Along walls, a floor robot sweeps dust toward its suction mouth with a small spinning brush. This is the body that holds two bought nylon tufts, 3 mm thick at the root and about 40 and 60 mm long. The vertical shaft is a 6 mm hexagon that ends 12 mm above the floor, with a hole for a 2.9 mm screw from below. Around it is a well 24.4 mm across, from 10 to 27.5 mm above the floor.

The robot's rim passes 24 mm from the shaft's axis, and bristles should reach at least 50 mm past it. The mouth's near corner is 74 mm from the axis. The brush turns at 200 rpm with up to 0.07 N m, and it strikes chair legs all day. We build 300,000 robots a year.

Constant knocks rule out rigid arms, so the body is TPU, moulded straight round the tufts. About 9 mm of each root is buried, and no clamp is needed.

To reach 50 mm past the rim and the mouth's corner, a tip must sweep at least 74 mm. The long tuft sits on a curved arm that ends 38 mm from the axis, and its tip sweeps 86 mm. The short tuft's arm ends at 24 mm and its tip reaches 56 mm. At peak torque the long tip pushes with only 0.07 / 0.086 = 0.8 N. The arms are 4.6 mm thick and centred 7 mm above the floor; the tufts slope down to it.

The hub is 21 mm across, clear of the well. A 6.2 mm hexagon socket 8 mm deep takes the torque, and the screw clamps a 2 mm web against the shaft's end from a recess below. A ring-shaped hollow keeps the hub's walls thin.

The model, in build123d:

```python
"""Side brush."""

import math
from build123d import *

DRAFT = 0.6  # degrees, on every moulded wall that names no other
SIDES = (1, -1)  # up, down from the arms' middle plane
CLEAR = 3.2
BRUSH_Z = 7
HUB_D = 21
BRUSH_ARMS = [[(0, 0), (19, -8)], [(3, -4), (-0.5, -21), (-8, -33.5)]]
TUFT_TIPS = [(51, -22), (-35.5, -78)]


def polar(r, angle, x=0, y=0):
    return x + r * math.cos(math.radians(angle)), y + r * math.sin(math.radians(angle))


def slope(height, draft=DRAFT):
    return height * math.tan(math.radians(draft))


def outline(*corners):
    """A polygon; a third number at a corner is its radius."""
    area = sum(a[0] * b[1] - b[0] * a[1] for a, b in zip(corners, corners[1:] + corners[:1]))
    with BuildSketch() as sketch:
        Polygon(*[c[:2] for c in corners[::1 if area > 0 else -1]], align=None)
        for x, y, radius in (c for c in corners if len(c) > 2 and c[2]):
            fillet(sketch.vertices().sort_by_distance((x, y, 0))[0], radius)
    return sketch.sketch


def hexagon(flats):
    return outline(*[polar(flats / math.sqrt(3), 60 * k) for k in range(6)])


def hull(*circles):
    """The outline round a row of circles (x, y, radius)."""
    with BuildSketch() as sketch:
        for x, y, r in circles:
            with Locations((x, y)):
                Circle(r)
        for (x0, y0, r0), (x1, y1, r1) in zip(circles, circles[1:]):
            way = math.degrees(math.atan2(y1 - y0, x1 - x0))
            open_ = math.degrees(math.acos((r0 - r1) / math.hypot(x1 - x0, y1 - y0)))
            add(outline(polar(r0, way + open_, x0, y0), polar(r0, way - open_, x0, y0), polar(r1, way - open_, x1, y1), polar(r1, way + open_, x1, y1)))
    return sketch.sketch


def prism(sketch, z0, z1, draft=DRAFT):
    """The sketch at z0, extruded to z1 and narrowing on the way by its draft."""
    face = sketch.face()
    solid = extrude(face if face.normal_at().Z > 0 else -face, abs(z1 - z0), taper=draft, mode=Mode.PRIVATE).solid()
    return Pos(0, 0, z0) * (solid if z1 > z0 else solid.mirror(Plane.XY))


def peg(d, z0, z1, x=0, y=0, draft=0):
    """A round feature from its root z0 to its tip z1, d across at the tip."""
    plane, high = Plane((x, y, z0), z_dir=(0, 0, z1 - z0)), abs(z1 - z0)
    return Solid.make_cone(d / 2 + slope(high, draft), d / 2, high, plane) if draft else Solid.make_cylinder(d / 2, high, plane)


def rod(d, start, end):
    way = Vector(end) - Vector(start)
    return Solid.make_cylinder(d / 2, way.length, Plane(start, z_dir=way))


def turned(*corners):
    """A section of (radius, z) corners, revolved about z."""
    return revolve(Plane.XZ * outline(*corners), Axis.Z, mode=Mode.PRIVATE).solid()


def tuft_root(k):
    """Where a tuft leaves its arm, looking along it."""
    end, tip = BRUSH_ARMS[k][-1], TUFT_TIPS[k]
    return Pos(*end, BRUSH_Z) * Rot(0, 0, math.degrees(math.atan2(tip[1] - end[1], tip[0] - end[0])))


with BuildPart() as brush:
    with BuildSketch() as star:
        Circle(HUB_D / 2)
        for arm in BRUSH_ARMS:
            add(hull(*[(x, y, 3.4 - 0.1 * k) for k, (x, y) in enumerate(arm)]))
    add([prism(star.sketch, BRUSH_Z, BRUSH_Z + s * 2.3, 0) for s in SIDES])
    # hub with its hexagon socket and screw seat
    add(peg(HUB_D - 1, BRUSH_Z, 20, draft=1))
    add(turned((5, 21), (5.3, BRUSH_Z + 1), (HUB_D / 2 - 2.5, BRUSH_Z + 1), (HUB_D / 2 - 2.2, 21)), mode=Mode.SUBTRACT)
    add([prism(hexagon(6.2), 21, 12), peg(CLEAR, 0, 13), peg(6.2, 0, 10, draft=1)], mode=Mode.SUBTRACT)
    add([tuft_root(k) * rod(3, (-6, 0, 0), (5, 0, 0)) for k in range(2)], mode=Mode.SUBTRACT)

result = brush.part
```
